Each clear door of a laboratory machine has an upright grab bar outside and another inside. With three doors that makes six bars a machine, 72 a year.

A bar is held only at its ends, in two metal blocks on the pane. The blocks face each other 912 mm apart, and each has a blind seat of 25.1 mm bore, 24 mm deep. The bar's axis is 37 mm from the pane. The second block is pushed on last.

People pull the bar anywhere along its length. The worst case is a tug of 500 N at the middle while the door is locked, and the bar may not stay bent afterwards. Gloved hands hold it all day and it is wiped with cleaning agents.

Hands and cleaning agents call for a plain, smooth surface without a coating that can wear, so I use brushed 304 tube. Sawing to length is the only shaping, save for the ends of a tube that runs large.

The seats set the outside at 25 mm, with 0.1 mm for the adhesive. Stock tube of this size commonly varies by about 0.13 mm either way, and at 25.13 mm it would not enter the 25.1 mm bore. So the last 24 mm at each end is measured after brushing, and linished down to 25.0 mm where it is over. The wall is my choice. A 500 N tug at the middle gives 500 × 912 / 4 = 114,000 N mm. With a 2 mm wall the section modulus is 770 mm³ and the stress 148 MPa, below the roughly 205 MPa at which 304 yields. A 1 mm wall has 435 mm³ and would reach 262 MPa, so it would stay bent.

The length is 959.6 mm: 912 between the blocks and 23.8 in each seat. The 0.2 mm left at each end lets the blocks find their places on the pane before the bar bottoms.

The part in build123d (millimetres):

```python
"""Door bar."""

import math
from build123d import *

HANDLE_D = 25
HANDLE_WALL = 2
BLOCK = (36, 60, 68)
BLOCK_END = 524
BLOCK_SEAT = 24
MIDDLE = ((0, 0),)
FRONT = Plane.XZ
sin = lambda a: math.sin(math.radians(a))
tan = lambda a: math.tan(math.radians(a))


def rectangle(x0, x1, y0, y1, r=0):
    return [(x0, y0, r), (x1, y0, r), (x1, y1, r), (x0, y1, r)]


def outline(corners):
    """A flat face through corners (x, y) or (x, y, radius)."""
    points, runs = [Vector(*c[:2]) for c in corners], []
    for k, (corner, p) in enumerate(zip(corners, points)):
        r = corner[2] if len(corner) > 2 else 0
        a, b = (points[k - 1] - p).normalized(), (points[(k + 1) % len(points)] - p).normalized()
        half = a.get_angle(b) / 2
        runs.append([p + a * (r / tan(half)), p + (a + b).normalized() * (r / sin(half) - r), p + b * (r / tan(half))] if r else [p])
    edges = [Edge.make_three_point_arc(*run) for run in runs if len(run) > 1]
    edges += [Edge.make_line(a[-1], b[0]) for a, b in zip(runs, runs[1:] + runs[:1]) if (a[-1] - b[0]).length > 1e-6]
    return Face(Wire.combine(edges)[0])


def turned(corners, spots=MIDDLE, on=Plane.XY, mode=Mode.ADD):
    """Revolves a profile of (radius, z) or (radius, z, corner radius) about z, at each spot."""
    solid = Solid.revolve(FRONT * outline(corners), 360, Axis.Z)
    add([solid.moved(on.location * Pos(*spot)) for spot in spots], mode=mode)


def tube(inner, outer, z0, z1, on=Plane.XY):
    turned(rectangle(inner / 2, outer / 2, z0, z1), on=on)


BAR_HALF = BLOCK_END - BLOCK[2] + BLOCK_SEAT - 0.2

with BuildPart() as part:
    tube(HANDLE_D - 2 * HANDLE_WALL, HANDLE_D, -BAR_HALF, BAR_HALF)

result = part.part
```
